A spin-on filter cleans the oil of a vacuum pump. This part holds the filter on the oil housing and leads the clean oil back through its middle. Distances count from the housing's flat face, on the filter's axis.

- Housing: 3/4-16 UNF thread, 16 mm deep, with a 12 mm passage behind it.
- Filter: 3/4-16 UNF thread from 7 to 15 mm in front of the face. Its gasket, 62/71 mm, seals on the same face.
- Unfiltered oil leaves the face through a 10 mm hole, 22.8 mm off the axis, and enters the filter through 5 mm holes at a radius of 21 mm. Both must stay open.
- When the filter is unscrewed, this part must stay in the housing.
- Oil: about 3 L/min, 0.5 bar, 84 °C.
- Quantity: 1,200 a year.

A hexagon in the middle lets a spanner tighten the nipple against the housing. The filter is only turned on by hand, so it comes off first.

The hexagon is 24 mm across flats. Its corners reach a radius of 13.9 mm, clear of the housing's oil hole, which begins at 17.8 mm, and of the filter's inlet holes. It is 4 mm thick, followed by a 3 mm relief, so the thread begins at 7 mm, exactly where the filter's does. All 8 mm of the filter's thread can engage. Each threaded end is 14 mm long, 2 mm less than the housing's thread.

The bore is 12 mm, like the passage behind it. Oil moves through at 50,000 / 113 = 440 mm/s.

The reliefs leave the thinnest wall, 2.3 mm. Pressure under the gasket pulls with 0.05 × π/4 × 71² = 198 N, or 198 / 105 = 1.9 MPa there. That asks little of the metal, so free-cutting steel is chosen for quick turning.

The model, in build123d:

```python
"""Filter nipple. 3/4-16 UNF at both ends; z = 0 sits on the housing's flat face, and z points to the filter."""

from build123d import *

UNF34 = (19.05, 1.588)  # 3/4-16 UNF of the spin-on filter
NIPPLE_L = 14
NIPPLE_AF = 24
NIPPLE_HEX = 4
NIPPLE_BORE = 12
CUT = Mode.SUBTRACT


def turned(*outline):
    with BuildPart() as body:
        with BuildSketch(Plane.XZ):
            Polygon(*outline, align=None)
        revolve(axis=Axis.Z)
    return body.part


r = UNF34[0] / 2
with BuildPart() as nipple:
    with BuildSketch():
        RegularPolygon(NIPPLE_AF / 2, 6, major_radius=False)
    extrude(amount=NIPPLE_HEX)
    for root, way in ((0, -1), (NIPPLE_HEX, 1)):
        add(turned(*[(x, root + way * z) for x, z in ((0, 0), (r - 1.2, 0), (r - 1.2, 3), (r, 3), (r, NIPPLE_L - 1.2), (r - 1.2, NIPPLE_L), (0, NIPPLE_L))]))
    Cylinder(NIPPLE_BORE / 2, 4 * NIPPLE_L, mode=CUT)

result = nipple.part
```
